Spray from two spinning disc brushes must not escape ahead of a floor scrubber's deck. The deck's front wall ends well above the floor, and a curtain has to close most of the gap, one on each side of the castor.

- The wall is flat steel. With the deck down, it reaches from 116 to 40 mm above the floor.
- Fixing points: M6 nuts in the wall, 93 mm above the floor, at 75, 177 and 279 mm from the machine's centreline. The screws have 17 mm washers.
- A notch for the castor takes the middle, 50 mm to either side of the centreline. The flat wall ends at 298 mm.
- Leave less than 20 mm to the floor, without touching it while the brushes are new.
- The deck sinks up to 25 mm as the brushes wear; the curtain must then bend, not lift the deck.
- Water, detergent, grit. 600 a year.

The curtain has to drag on the floor late in the brushes' life, so it must be soft: 3 mm EPDM sheet, which stands water and detergent. It is a flat shape, and laser cutting needs no tool.

It measures 244 × 92 mm. It starts 54 mm from the centreline, 4 mm clear of the castor's notch, and ends with the flat wall at 298 mm. The lower edge hangs 16 mm above the floor and leaves 24 mm of free rubber below the steel. After 16 mm of wear it touches and folds.

Three 6.6 mm holes match the nuts. They lie 15 mm below the upper edge, so the 17 mm washers bear fully on rubber. The sheet has no front or back, and turned over it fits the other side, so one part number does for both.

The part in CadQuery (millimetres):

```python
"""Front skirt, laid flat: x runs from the machine's centreline, y is the height above the floor. DECK_BOLTS alone stand as in the machine, with z up."""

import cadquery as cq

SIDES = (1, -1)  # left, right

CLEAR = {3: 3.4, 4: 4.5, 5: 5.5, 6: 6.6, 8: 9, 12: 12.5}
DECK_FRONT = -410
FRONT_SKIRT = [(54, 16), (298, 16), (298, 108), (54, 108)]
SKIRT_T = 3
DECK_BOLTS = [(s * x, DECK_FRONT, 93) for s in SIDES for x in (279, 177, 75)]

skirt = (
    cq.Workplane("XY")
    .polyline(FRONT_SKIRT)
    .close()
    .extrude(SKIRT_T)
    .edges("|Z")
    .fillet(3)
    .faces(">Z")
    .workplane(origin=(0, 0, 0))
    .pushPoints([(x, z) for x, _, z in DECK_BOLTS])
    .hole(CLEAR[6])
)

result = skirt
```
